Could you design the upper end piece of a gantry ram? The ram is a steel tube, 190.5 × 177.8 mm outside with a 5 mm wall and 10 mm outer corners. Inside, a weld seam runs along the middle of one wide wall; allow 16 × 4 mm for it. The piece is welded into the end and stands 6 mm out of it, which leaves room for the weld under the cover. Three things are asked of it. The whole ram, 115 kg, must hang from two lifting eyes during assembly. A hand must be able to reach in to guide a cable and an air hose, which enter through the tube's side 810 and 760 mm below its upper end. And a thin cover goes on top, held by four M6 screws at ±68 mm along the wide walls and ±62 the other way, from the tube's centre. It is used in a dry hall, and we need 25 a year.

A welded-in plate gives the lifting eyes a thread that the 5 mm tube wall cannot. It is S355, 12.7 mm thick, so an M12 eye has one diameter of thread. Each eye carries only 115 × 9.81 / 2 = 564 N.

The two M12 threads lie 68 mm either side of the centre. Between them is a 100 mm hand hole, which leaves 12 mm of metal beside each thread. An arm passes it only to about the elbow, some 450 mm, and so ends over 300 mm short of the cable and the hose, which enter 816 and 766 mm below the plate's upper face. A wider hole wouldn't cure that, since even an arm that went in to the armpit would reach only some 700 mm. A bare hand therefore can't guide them, and I give it a rod, 1 m long, with a blunt hook that spares the sheath. With the hook at the cable, 1000 - 816 = 184 mm of the rod still stands above the plate to hold it by. One rod at the assembly bench serves all the rams. Four M6 threads take the cover.

The outline is 177.5 × 166.3 mm. It lies on the wall with the seam, where a notch clears it, and stays 1.5 mm off the other walls. These sizes are for a tube of nominal size. A rolled tube's bore can be about 2 mm smaller, so each bore is measured before its blank is cut. The blank is cut from plate and tumbled, which blunts the edges of the hand hole, then drilled and tapped after welding, when heat can no longer move the holes.

The part in build123d (millimetres):

```python
"""Ram top. Its upper face lies on z = 0, z points down into the tube, and the wall with the seam is at -y."""

from dataclasses import dataclass, replace
from build123d import *

GAUGE = 3.04
HALF = 12.7
EDGE_BREAK = 0.3  # on cut edges within reach, where the piece is too large or too limp for the tumbler
RACK_LAND = 15
MODULE = 3
RACK_SIZE = 29
RACK_BACK = RACK_SIZE - MODULE


@dataclass(frozen=True)
class Guide:
    """A profile rail with its blocks (ISO 12090-1)."""
    width: float
    height: float
    screw: int
    pitch: float
    sink: float
    block_l: float
    block_w: float
    block_h: float
    holes_u: float
    holes_v: float
    thread_l: float


@dataclass(frozen=True)
class Motor:
    """A servo motor with a square flange (IEC 60072)."""
    flange: float
    circle: float
    pilot: float
    shaft_d: float
    shaft_l: float
    length: float
    screw: int


@dataclass(frozen=True)
class Slide:
    """One linear axis: u runs along it from the tube's end, v across, and w rises from the rail seats."""
    name: str
    length: float
    width: float
    depth: float
    wall: float
    corner: float
    pad_w: float
    pad_t: float
    guide: Guide
    rail_inset: float
    rail_from: float
    rail_l: float
    pad_l: float
    rack_from: float
    rack_l: int
    pitch_v: float
    carriage: float  # u of the carriage's middle as drawn; the sizes below are measured from there
    travel: tuple
    block_u: float
    block_rows: int
    drive_u: float
    felt_u: float
    switch_u: float
    switch_v: float
    motor: Motor
    ratio: int  # of the gearbox

    @property
    def rail_v(self):
        return self.width / 2 - self.rail_inset

    @property
    def back(self):
        return -self.pad_t - self.depth


RAM_W, BRAKED_3KW = 190.5, Motor(130, 145, 110, 24, 50, 232, 8)
RAM = Slide("Z", length=1770, width=RAM_W, depth=177.8, wall=5, corner=10, pad_w=28.575, pad_t=12.3,
            guide=Guide(23, 22, 6, 60, 9, 84, 48, 40, 35, 35, 8), rail_inset=12, rail_from=-9, rail_l=1800, pad_l=1800,
            rack_from=-9, rack_l=1730, pitch_v=-RAM_W / 2 - RACK_LAND - RACK_BACK,
            carriage=1495, travel=(-1100, 40), block_u=188, block_rows=2, drive_u=-362, felt_u=-130, switch_u=165, switch_v=20,
            motor=BRAKED_3KW, ratio=10)
PLUG_GAP, SEAM_W, SEAM_H = 1.5, 16, 4  # plates in a tube's bore are cut to its measured size, less this gap and its seam
SIDES = (-1, 1)


def point(frame, *xyz):
    return (frame * Pos(*xyz)).position


def heading(frame, way):
    return point(frame, *way) - frame.position


COARSE = {3: 0.5, 4: 0.7, 5: 0.8, 6: 1, 8: 1.25, 10: 1.5, 12: 1.75, 16: 2}
CLEARANCE = {3: 3.4, 4: 4.5, 5: 5.5, 6: 6.6, 8: 9, 10: 11, 12: 13.5, 16: 17.5}  # ISO 273
COUNTERBORE = {3: 6, 6: 11, 8: 15, 10: 18, 12: 20, 16: 26}  # DIN 974-1
POINT_SLOPE = 0.3  # height of a 118 degree drill point, in diameters


@dataclass(frozen=True)
class Holes:
    """Like holes: their mouths, the way in, and what is cut there."""
    points: list
    d: float
    depth: float
    along: tuple = (0, 0, -1)
    screw: int = 0
    pitch: float = 0
    blind: bool = False
    reamed: bool = False
    sink: float = 0
    countersunk: bool = False
    lead_in: float = 0

    def moved(self, frame):
        return replace(self, points=[point(frame, *p) for p in self.points], along=tuple(heading(frame, self.along)))


def clear(screw, points, depth, **more):
    return Holes(points, CLEARANCE[screw], depth, screw=screw, **more)


def tapped(screw, points, depth, pitch=0, **more):
    return Holes(points, screw, depth, screw=screw, pitch=pitch or COARSE[screw], **more)


def under(holes, frame, depth, blind=False):
    """The tapped holes that take the screws of a piece which lies at frame."""
    mouths = [Vector(p) + Vector(holes.along) * holes.depth for p in holes.points]
    return tapped(holes.screw, mouths, depth, along=holes.along, blind=blind).moved(frame)


def four(x, y, z):
    return [(i * x, j * y, z) for i in SIDES for j in SIDES]


def turned(outline):
    """Half a section, in (radius, height), to revolve about Z."""
    with BuildSketch(Plane.XZ) as half:
        Polygon(*outline, align=None)
    return half.sketch


def hole_shape(holes):
    r = holes.d / 2
    outline = [(0, 0), (r, 0)]
    if holes.sink:
        wide = COUNTERBORE[holes.screw] / 2
        mouth = [(wide + holes.lead_in, 0), (wide, holes.lead_in)] if holes.lead_in else [(wide, 0)]
        outline = [(0, 0), *mouth, (wide, holes.sink), (r, holes.sink)]
    elif holes.countersunk or holes.lead_in:
        wide = 1.12 * holes.screw if holes.countersunk else r + holes.lead_in  # ISO 10642
        outline = [(0, 0), (wide, 0), (r, wide - r)]
    outline.append((r, holes.depth))
    floor = holes.depth
    if holes.blind and holes.pitch:
        r, floor = r - holes.pitch / 2, floor + 3 * holes.pitch
        outline += [(r, holes.depth), (r, floor)]
    outline.append((0, floor + holes.blind * 2 * r * POINT_SLOPE))
    return Solid.revolve(turned(outline).face(), 360, Axis.Z)


def drill(*tables):
    """Cuts the holes into the part that is being built."""
    for holes in tables:
        shape = hole_shape(holes)
        with Locations(*[Plane(p, z_dir=holes.along) for p in holes.points]):
            add(shape, mode=Mode.SUBTRACT)


def outline_of(corners):
    """A face from corners (x, y) or (x, y, radius)."""
    if sum(a[0] * b[1] - a[1] * b[0] for a, b in zip(corners, corners[1:] + corners[:1])) < 0:
        corners = corners[::-1]
    with BuildSketch() as face:
        Polygon(*[c[:2] for c in corners], align=None)
        for c in corners:
            if len(c) == 3:
                fillet(face.vertices().sort_by_distance((c[0], c[1], 0))[0], c[2])
    return face.sketch


def mirrored(half):
    return half + [(-c[0], *c[1:]) for c in half[::-1]]


def bore_outline(slide):
    """A plate in a tube's bore lies on the wall with the seam, and clears the other three."""
    floor, x, r = slide.depth / 2 - slide.wall, slide.width / 2 - slide.wall - PLUG_GAP, slide.corner - slide.wall + 2
    return mirrored([(SEAM_W / 2 - SEAM_H, SEAM_H - floor), (SEAM_W / 2, -floor), (x, -floor, r), (x, floor - PLUG_GAP, r)])


CAP_SCREWS = clear(6, four(68, 62, 0), GAUGE, along=(0, 0, 1))
RAM_TOP_THREADS = [under(CAP_SCREWS, Pos(0, 0, -GAUGE), HALF), tapped(12, [(s * 68, 0, 0) for s in SIDES], HALF, along=(0, 0, 1))]  # M12 for lifting eyes
corners = bore_outline(RAM)
thickness = HALF
holes = RAM_TOP_THREADS
openings = [(0, 0, 100)]  # hand hole; the cable and the hose enter 816 and 766 below, so the hand guides them with a hooked rod, 1 m long
broken = False

with BuildPart() as piece:
    extrude(outline_of(corners), thickness)
    for x, y, d in openings:
        with Locations((x, y)):
            Hole(d / 2)
    if broken:
        chamfer(piece.faces().filter_by(Axis.Z).edges(), EDGE_BREAK)
    drill(*holes)

result = piece.part
```
